A block of air valves has to hang at the end of a robot gripper, close to its cylinders. Please design its holder; one per robot, 20 a year.

Datum: the end edge and top face of the gripper's end plate, which is 20 mm thick. It has two M6 threads 28 mm in from the edge, 190 mm apart. The valve block weighs 1.5 kg. Its base is 230 mm wide and 140 high and stands upright, facing away from the gripper, with its back 15 mm beyond the edge. Its two M6 screws are 190 mm apart, 64 mm below the datum face, and come 6 mm out of its back. The base reaches 55 mm below them.

Hoses leave it above and below. The gripper starts and stops all day, in coolant mist. A fitter should be able to take the block off without reaching behind it.

One bend does this job: a foot on top of the end plate and a leg hanging down in front of it. It is laser cut from 6 mm S235, bent, drilled in a jig and painted.

The thickness comes from the screws. They enter 6 mm, one diameter, so the leg can be tapped M6 and no nuts are needed behind it. For 1.5 kg the plate is stiff enough that it won't shake.

The foot is 60 mm long, 45 of it on the plate, with two clearance holes 43 mm from the heel. The leg's inner face stays 9 mm off the plate's edge, so the inside bend radius of 7.5 mm doesn't foul it. At 125 mm the leg ends level with the underside of the valve block's base and backs it all the way down. The 230 mm width matches the block.

The model, in CadQuery:

```python
"""Valve bracket, drawn upside down: z runs down from the foot's upper face as fitted, 6 mm above the datum face.
x = 0 is the leg's outer face, 15 mm beyond the end plate's edge."""

import cadquery as cq

VALVE_W, VALVE_BRACKET_T, VALVE_FOOT, VALVE_LEG = 230, 6, 60, 125
METRIC = {6: (1, 6.6, 11, 10, 5)}


def bend_radius(t):
    return 1.25 * t


def bent_angle(foot, leg, t, width):
    """A plate bent once: the heel at the origin, the foot along -x, the leg up z."""
    return (
        cq.Workplane("XZ")
        .polyline([(-foot, 0), (0, 0), (0, leg), (-t, leg), (-t, t), (-foot, t)])
        .close()
        .extrude(width / 2, both=True)
        .edges(cq.selectors.NearestToPointSelector((-t, 0, t)))
        .fillet(bend_radius(t))
        .edges(cq.selectors.NearestToPointSelector((0, 0, 0)))
        .fillet(bend_radius(t) + t)
    )


VALVE_SCREW_X = 43
VALVE_SCREWS = 190
VALVE_DROP = 70

clear_holes = (
    cq.Workplane("XY", origin=(-VALVE_SCREW_X, 0, 0))
    .rarray(1, VALVE_SCREWS, 1, 2)
    .circle(METRIC[6][1] / 2)
    .extrude(VALVE_BRACKET_T)
)
tapped_holes = (
    cq.Workplane("YZ", origin=(0, 0, VALVE_DROP))
    .rarray(VALVE_SCREWS, 1, 2, 1)
    .circle(6 / 2)
    .extrude(-VALVE_BRACKET_T)
)

result = (
    bent_angle(VALVE_FOOT, VALVE_LEG, VALVE_BRACKET_T, VALVE_W)
    .cut(clear_holes)
    .cut(tapped_holes)
)
```
